Front skin of a robotic mower, carrying its forward camera, which must not nod. Origin: ground under rear axle; x rearward, y right, z up, mm.
- Shell opening at z = 270: y = ±156.5, back to x = -449.5; from there down each edge runs outward by 0.6°, to y = ±157.9 at the shell's lower edge, z = 140. Body line at z = 120: (-560, 0), (-549, ±110), (-521, ±160); crease: (-556, 0, 184), (-545, ±108, 186), (-516, ±157, 190).
- Frame posts: 4.2 screws at (-492, ±66), tops z = 209. Pin holes at (-516, ±84), tops z = 160: left 5.6 round, right 5.6 x 7.0 along y. Positions scatter by up to ±0.6 between the mouldings.
- Camera: flange at z = 220, 2.9 screws at (-505, ±42).
- A window is glued on top, on a sphere of radius 4370 about (240, 0, -4089).
- Bumper top below at z = 126. A dock tongue 100 wide enters at z = 130 to 150.
- Sun and hosing; 60,000 a year.

The camera has to keep its aim while the skin meets two seams, so position comes from the frame and the seams only follow. ASA holds its colour in the sun. The wall is 3 mm thick, with a 1 mm gap to the shell.

Two ribbed pins, 5.4 mm thick, stand 8 mm deep in the frame's posts, and their ribs land on the posts' tops. With the two screws 24 mm further back, the panel can't nod. The left pin locates. On the right, the frame's slot lets the pin float, and the right screw has a 4.6 x 6.0 mm slot of its own; a round hole there would jam at ±0.6 mm.

The top is a ledge on the window's sphere, cut open behind x = -470. Camera bosses rise from it to z = 220. The dock's slot is 108 mm wide at z = 158 and flares downward, which leaves the tongue 5 mm on each side. The lower edge, at z = 128, clears the bumper by 2 mm.

The part in build123d (millimetres):

```python
"""Nose panel. The panel between the two front seams; its ledge carries the sensor window and the front camera."""

import math
from functools import cache
from itertools import accumulate
from build123d import *

WALL = 3
CROWN_R, CROWN_X, CROWN_Z = 4400, 240, 311  # deck and handle lie on one sphere, whose top is at CROWN_X, CROWN_Z
SHELL_FOOT_Z = 120
SHELL = [  # stations from nose to tail: foot (x, y), crease (x, y, z), top of the shoulder (x, y)
    ((-560, 0), (-556, 0, 184), (-484, 0)),
    ((-559, 56), (-555, 55, 184), (-483, 52)),
    ((-549, 110), (-545, 108, 186), (-479, 102)),
    ((-521, 160), (-516, 157, 190), (-468, 140)),
    ((-484, 198), (-479, 194, 196), (-451, 162)),
    ((-443, 221), (-440, 215, 203), (-424, 170)),
    ((-415, 226), (-414, 221, 208), (-405, 171)),
    ((-392, 228), (-391, 226, 212), (-385, 172)),  # the brow over another camera, in the mower's flank, from here
    ((-356, 229), (-356, 227, 218), (-353, 172)),
    ((-320, 229), (-320, 227, 225), (-320, 172)),  # to here
    ((-296, 229), (-296, 224, 232), (-296, 172)),
    ((-240, 229), (-240, 223, 243), (-240, 170)),
    ((-168, 224), (-168, 218, 255), (-170, 166)),
    ((-97, 209), (-98, 203, 265), (-104, 154)),
    ((-15, 179), (-18, 173, 275), (-32, 132)),
    ((56, 143), (53, 138, 283), (30, 111)),
    ((92, 95), (87, 92, 286), (63, 75)),
    ((102, 0), (96, 0, 287), (74, 0)),
]
NOSE_TOP = [(-536, 0), (-534, 54), (-524, 101), (-497, 139), (-462, 163), (-427, 176)]  # the nose panel's own upper edge
NOSE_DROP, NOSE_EDGE_Z, LEDGE_X, SEAM_Y, SEAM_X, SEAM = 30, 128, -470, 156, -450, 1
DOCK_SLOT_Y, DOCK_SLOT_Z = 54, 158
CLEAR = 4.6
SMALL_PILOT = 2.3
SMALL_BOSS = 6.5
SMALL_DEPTH = 9.5
NOSE_SCREW, NOSE_SEAT_Z, NOSE_PIN, NOSE_PIN_D, NOSE_PIN_Z = (-492, 66), 209, (-516, 84), 5.4, 160
NOSE_FLOAT = 0.7
FRONT_CAMERA_X, FRONT_CAMERA_Z, FRONT_CAMERA_SCREW_Y = -505, 220, 42


def tan(angle):
    return math.tan(math.radians(angle))


def both(*spots):
    """Each spot (x, y, ...) on the left and on the right."""
    return [(x, side * y, *rest) for x, y, *rest in spots for side in (-1, 1)]


def across(half):
    """A polygon (x, y, radius) from its half at +y."""
    return [(x, -y, r) for x, y, r in half] + half[::-1]


def upright(half):
    """A polygon (u, v, radius) from its half at +u."""
    return half + [(-u, v, r) for u, v, r in half[::-1]]


def rect(x, y, length, width, r=0):
    return [(x + i * length / 2, y + j * width / 2, r) for i, j in ((-1, -1), (1, -1), (1, 1), (-1, 1))]


def block(x0, x1, y0, y1, z0, z1):
    return Solid.make_box(abs(x1 - x0), abs(y1 - y0), abs(z1 - z0), Plane((min(x0, x1), min(y0, y1), min(z0, z1))))


def outline(corners, inset=0, z=0):
    """A polygon (x, y, radius) with round corners, moved inward by inset."""
    points = [Vector(x, y, z) for x, y, _ in corners]
    turn = math.copysign(1, sum(a.cross(b).Z for a, b in zip(points, points[1:] + points[:1])))
    ends = []
    for k, (point, (*_, r)) in enumerate(zip(points, corners)):
        come, go = (point - points[k - 1]).normalized(), (points[(k + 1) % len(points)] - point).normalized()
        normals = [Vector(-way.Y, way.X) * turn for way in (come, go)]
        point = point + (normals[0] + normals[1]) * (inset / (1 + normals[0].dot(normals[1])))
        r = r and max(r - inset * math.copysign(1, come.cross(go).Z * turn), 0.3)
        half = math.acos(come.dot(go)) / 2
        ends.append((point - come * r * math.tan(half), point + (go - come).normalized() * r * (1 / math.cos(half) - 1), point + go * r * math.tan(half), r))
    edges = []
    for (a, middle, b, r), (following, *_) in zip(ends, ends[1:] + ends[:1]):
        edges += ([Edge.make_three_point_arc(a, middle, b)] if r else []) + [Edge.make_line(b, following)]
    return Wire(edges)


def ring(half, steps=None):
    """A smooth closed curve through its half at +y."""
    steps = steps or [0, *accumulate((b - a).length for a, b in zip(half, half[1:]))]
    return Wire([Edge.make_spline([Vector(p.X, side * p.Y, p.Z) for p in half], [(0, side, 0), (0, -side, 0)], parameters=steps, scale=False) for side in (1, -1)])


def headings(half):
    """The way that such a curve runs at each of its stations."""
    inner = [((b - a).normalized() * (c - b).length + (c - b).normalized() * (b - a).length).normalized() for a, b, c in zip(half, half[1:], half[2:])]
    return [Vector(0, 1, 0), *inner, Vector(0, -1, 0)]


def curve(stations, inset=0, z=0):
    """A level smooth outline through stations (x, y), moved inward by inset."""
    half = [Vector(x, y, z) for x, y in stations]
    steps = [0, *accumulate((b - a).length for a, b in zip(half, half[1:]))]
    return ring([p + Vector(way.Y, -way.X) * inset for p, way in zip(half, headings(half))], steps)


def tiers(shape, *levels, at=Plane.XY):
    """A solid through levels (inset, z) of one polygon or smooth outline."""
    draw = outline if len(shape[0]) == 3 else curve
    return Solid.make_loft([at * draw(shape, inset, z) for inset, z in levels], ruled=True)


def prism(shape, z0, z1, inset=0, draft=1, at=Plane.XY):
    """The outline at z0, drawn to z1 and narrowing on its way by the draft."""
    return tiers(shape, (inset, z0), (inset + abs(z1 - z0) * tan(draft), z1), at=at)


def peg(d, z0, z1, draft=1):
    """A round pin or hole, d across at z0 and narrowing toward z1."""
    base = Plane((0, 0, z0), x_dir=(1, 0, 0), z_dir=(0, 0, z1 - z0))
    return Solid.make_cone(d / 2, d / 2 - abs(z1 - z0) * tan(draft), abs(z1 - z0), base) if draft else Solid.make_cylinder(d / 2, abs(z1 - z0), base)


def one(shape):
    """The largest solid of a result."""
    return max(shape.solids(), key=lambda solid: solid.volume)


def crown_z(x, y, drop=0):
    return CROWN_Z - CROWN_R + math.sqrt((CROWN_R - drop) ** 2 - (x - CROWN_X) ** 2 - y ** 2)


@cache
def crown(drop=0):
    """All that lies under the deck's sphere, lowered by drop."""
    ball = Solid.make_sphere(CROWN_R - drop, Plane((CROWN_X, 0, CROWN_Z - CROWN_R), x_dir=(0, 0, -1), z_dir=(0, 1, 0)))
    return one(ball & block(-660, 200, -330, 330, 0, 400))


def sculpted(rings, wall):
    """A solid ruled through rings of stations, the first and last level, and shrunk by wall."""
    steps = [0, *accumulate((b - a).length for a, b in zip(rings[1], rings[1][1:]))]
    moved = []
    for k, half in enumerate(rings):
        points = []
        for i, (point, way) in enumerate(zip(half, headings(half))):
            if k in (0, len(rings) - 1):
                points.append(point + Vector(way.Y, -way.X) * wall)
                continue
            below, above = way.cross(point - rings[k - 1][i]).normalized(), way.cross(rings[k + 1][i] - point).normalized()
            if k == len(rings) - 2:
                above = below
            points.append(point + (below + above) * (wall / (1 + below.dot(above))))
        moved.append(ring(points, steps))
    return Solid.make_loft(moved, ruled=True)


def rib(a, b, z0, z1, t=2, draft=0.5):
    """A rib from a to b (x, y), t thick at its root z0."""
    (xa, ya), (xb, yb) = a, b
    place = Location(((xa + xb) / 2, (ya + yb) / 2, 0), math.degrees(math.atan2(yb - ya, xb - xa)))
    return place * prism(rect(0, 0, math.dist(a, b), t), z0, z1, 0, draft)


FROM_REAR = Plane.YZ  # sketch (y, z); depth runs toward +x


def shoulder_rings(tops, drop):
    foot = [Vector(*f, SHELL_FOOT_Z) for f, _, _ in SHELL]
    crease = [Vector(*c) for _, c, _ in SHELL]
    top = [Vector(x, y, crown_z(x, y, drop)) for x, y in tops]
    over = [c + (t - c) * 1.3 for c, t in zip(crease, top)]
    return [foot, [c + (f - c).normalized() * 2.5 for c, f in zip(crease, foot)], [c + (t - c).normalized() * 2.5 for c, t in zip(crease, top)],
            over, [Vector(p.X, p.Y, 340) for p in over]]


@cache
def nose_hull(wall=0):
    own, rings = len(NOSE_TOP), shoulder_rings([t for _, _, t in SHELL], 0)
    for ring_, front in zip(rings, shoulder_rings(NOSE_TOP, NOSE_DROP)):
        ring_[:own] = front[:own]
    return one(sculpted(rings, wall) & crown(NOSE_DROP + wall))


def nose_field(gap):
    return prism(rect(SEAM_X - 100, 0, 200, 2 * SEAM_Y), 270, 100, -gap, -0.6)


def dock_slot():
    return prism(upright([(DOCK_SLOT_Y + 6, 120, 0), (DOCK_SLOT_Y, DOCK_SLOT_Z, 5)]), -600, -545, 0, 0, FROM_REAR)


def behind_ledge():
    return prism(across([(LEDGE_X, 118, 8), (-430, 140, 0)]), 190, 240, 0, 1)


def nose_well(x, y, wall):
    return Pos(x, y) * peg(11 + 2 * wall, NOSE_SEAT_Z + WALL - wall, crown_z(x, y, NOSE_DROP + WALL / 2) + (WALL - wall) * 2, -2)


with BuildPart() as nose:
    add(nose_hull() & nose_field(-SEAM / 2))
    add([nose_hull(WALL), block(-700, 0, -300, 300, 0, NOSE_EDGE_Z), dock_slot(), behind_ledge()], mode=Mode.SUBTRACT)
    for x, y in both(NOSE_SCREW):  # screw wells
        add(nose_well(x, y, WALL))
        add([nose_well(x, y, 0), Pos(x, y) * peg(CLEAR, 200, 220, 0)], mode=Mode.SUBTRACT)
    with BuildSketch(Plane.XY.offset(NOSE_SEAT_Z)), Locations(NOSE_SCREW):  # the right screw's slot
        SlotCenterToCenter(2 * NOSE_FLOAT, CLEAR, rotation=90)
    extrude(amount=WALL, mode=Mode.SUBTRACT)
    for x, y in both(NOSE_PIN):  # ribbed pins that stand in the front frame, so that the camera can't nod
        top = crown_z(x, y, NOSE_DROP + WALL / 2)
        add([Pos(x, y) * peg(NOSE_PIN_D + 2 * (top - NOSE_PIN_Z) * tan(0.55), top, NOSE_PIN_Z - 8, 0.55), rib((x - 45, y), (x + 7, y), top + 3, NOSE_PIN_Z, 2.6, 0.55) & nose_hull(WALL / 2)])
    middle = crown_z(FRONT_CAMERA_X, FRONT_CAMERA_SCREW_Y, NOSE_DROP + WALL / 2)
    with Locations(*both((FRONT_CAMERA_X, FRONT_CAMERA_SCREW_Y))):  # camera bosses
        add([peg(SMALL_BOSS, middle, FRONT_CAMERA_Z), peg(SMALL_BOSS, middle, FRONT_CAMERA_Z - SMALL_DEPTH)])
        add(peg(SMALL_PILOT, 200, 225, 0), mode=Mode.SUBTRACT)

result = nose.part
```
